A dispensing head needs a spine that joins its guide, its lift and its needle bar. Take the middle of the guide block as datum: the block is 27 wide and 45.4 long, with M3 threads 3.5 deep on a 20 mm square. Three other neighbours meet a plane 10 in front of its face: the needle bar, 18 x 14, with an M5 thread 111 below and 3 mm dowels at x ±6; a lifting block with M4 screws at x ±10.5, 98 above; and a light sensor flag with M3 screws at x ±5, at the datum's height. The top must end 104 above, where it strikes a stop, and up to 25 N can push upward on the outermost needle, 146 in front of the plane. The head comes down by its weight and light springs alone, and should press lightly on whatever stops it. It works above open liquid; sixty a year.

The head's own weight presses on whatever stops it, so the spine is light: 6061, milled, 222 long from the bar's underside to the stop, and only as wide as each neighbour needs. It is 36 wide at guide and lift, and 20 below, where only the needle bar hangs. R4 fillets ease the step.

25 N at about 151 mm from the middle of the leg make 3.8 N m. On the 20 x 10 section that is about 11 MPa.

The needles have to stand parallel to the travel, with no lean to the side. So the guide block lies against a shoulder, in a seat 1 deep and 1 wider than the block. The bar's dowels enter a reamed hole and a short slot, which accepts an error in their spacing. The needle row runs forward, so what squares it to the travel is the front plane: it lies on the jaws' steps while the seat's floor is milled parallel to it.

The guide's M3 heads are sunk 5 mm, which lets an 8 mm screw enter the block by 3 of its 3.5. The sunk heads and front threads are cut from the front, the seat from the back in soft jaws.

CAD program (CadQuery, mm):

```python
"""Head upright. The middle of the guide block is at x = 0, z = 250; the front plane is y = 0, and y runs back toward the guide."""

import cadquery as cq

DOWEL_PLAY, DOWEL_SLOT = 0.03, 1  # this piece has a hole for one of the bar's pins, and for the other a slot so much longer than wide
RAIL_SEAT = 1
MGN12 = dict(w=12, h=8, waist=10, pitch=25, top=13, gap=3, block_w=27, block_l=45.4, holes=(20, 20), deep=3.5)
BAR_H = 14
BAR_Z = 132
BAR_DOWEL_D, BAR_DOWEL_XS = 3, (-6, 6)
SLIDE_T = 10
SLIDE_W = 20
SLIDE_WIDE = 36
SLIDE_STEP_Z = 222
SLIDE_TOP = 354
Z_BLOCK_Z = 250
SEAT_SPARE = 1  # the guide block lies against the seat's shoulder at +x; the seat is so much wider than the block
NUT_BLOCK = (48, 30, 12)
LIFT_SCREW_XS = (-10.5, 10.5)
LIFT_Z = SLIDE_TOP - NUT_BLOCK[2]  # underside of the lifting block, which is 12 high and level with the top
Z_FLAG_SCREW_XS = (-5, 5)
CLEAR = {3: 3.4, 4: 4.5, 5: 5.5}
LEAD_IN = 0.5


def square(a, b=None):
    """Four points about the origin, a apart in x and b in y."""
    return [(u * a / 2, v * (b or a) / 2) for u in (-1, 1) for v in (-1, 1)]


def about(centres, offsets):
    return [(x + u, y + v) for x, y in centres for u, v in offsets]


def dowel_seats(body, hole, slot, d, depth):
    """For a pair of pins: a reamed hole, and in line with it a slot that takes up the error of their pitch; each has a lead-in."""
    wide = d + DOWEL_PLAY
    x, z = slot
    reach = (DOWEL_SLOT + wide) / 2 + LEAD_IN
    mouth = cq.selectors.BoxSelector((x - reach, -0.1, z - reach), (x + reach, 0.1, z + reach), boundingbox=True)
    return (
        body.pushPoints([hole])
        .cskHole(wide, wide + 2 * LEAD_IN, 90)
        .pushPoints([slot])
        .slot2D(DOWEL_SLOT + wide, wide)
        .cutBlind(-depth)
        .edges(mouth)
        .chamfer(LEAD_IN)
    )


Z_BLOCK_SCREWS = about([(0, Z_BLOCK_Z)], square(*MGN12["holes"]))

rail_seat = (
    cq.Workplane("XY")
    .box(MGN12["block_w"] + SEAT_SPARE, RAIL_SEAT, SLIDE_TOP - BAR_Z, centered=(True, True, False))
    .translate((-SEAT_SPARE / 2, SLIDE_T + RAIL_SEAT / 2, BAR_Z))
)

slide = (
    cq.Workplane("XZ")
    .polyline([
        (-SLIDE_W / 2, BAR_Z),
        (SLIDE_W / 2, BAR_Z),
        (SLIDE_W / 2, SLIDE_STEP_Z),
        (SLIDE_WIDE / 2, SLIDE_STEP_Z),
        (SLIDE_WIDE / 2, SLIDE_TOP),
        (-SLIDE_WIDE / 2, SLIDE_TOP),
        (-SLIDE_WIDE / 2, SLIDE_STEP_Z),
        (-SLIDE_W / 2, SLIDE_STEP_Z),
    ])
    .close()
    .extrude(-SLIDE_T - RAIL_SEAT)
    .edges("|Y")
    .edges(cq.selectors.BoxSelector(
        (-SLIDE_W / 2 - 1, -1, SLIDE_STEP_Z - 1),
        (SLIDE_W / 2 + 1, SLIDE_T + RAIL_SEAT + 1, SLIDE_STEP_Z + 1),
    ))
    .fillet(4)
    .cut(rail_seat)
    .pushPoints([(0, BAR_Z + BAR_H / 2)])
    .hole(CLEAR[5])
    .pushPoints([(x, LIFT_Z + NUT_BLOCK[2] / 2) for x in LIFT_SCREW_XS])
    .hole(4)
    .pushPoints([(x, Z_BLOCK_Z) for x in Z_FLAG_SCREW_XS])
    .hole(3)
    .pushPoints(Z_BLOCK_SCREWS)
    .cboreHole(CLEAR[3], 6, 5)
)
slide = dowel_seats(slide, *[(x, BAR_Z + BAR_H / 2) for x in BAR_DOWEL_XS], BAR_DOWEL_D, SLIDE_T)

result = slide
```
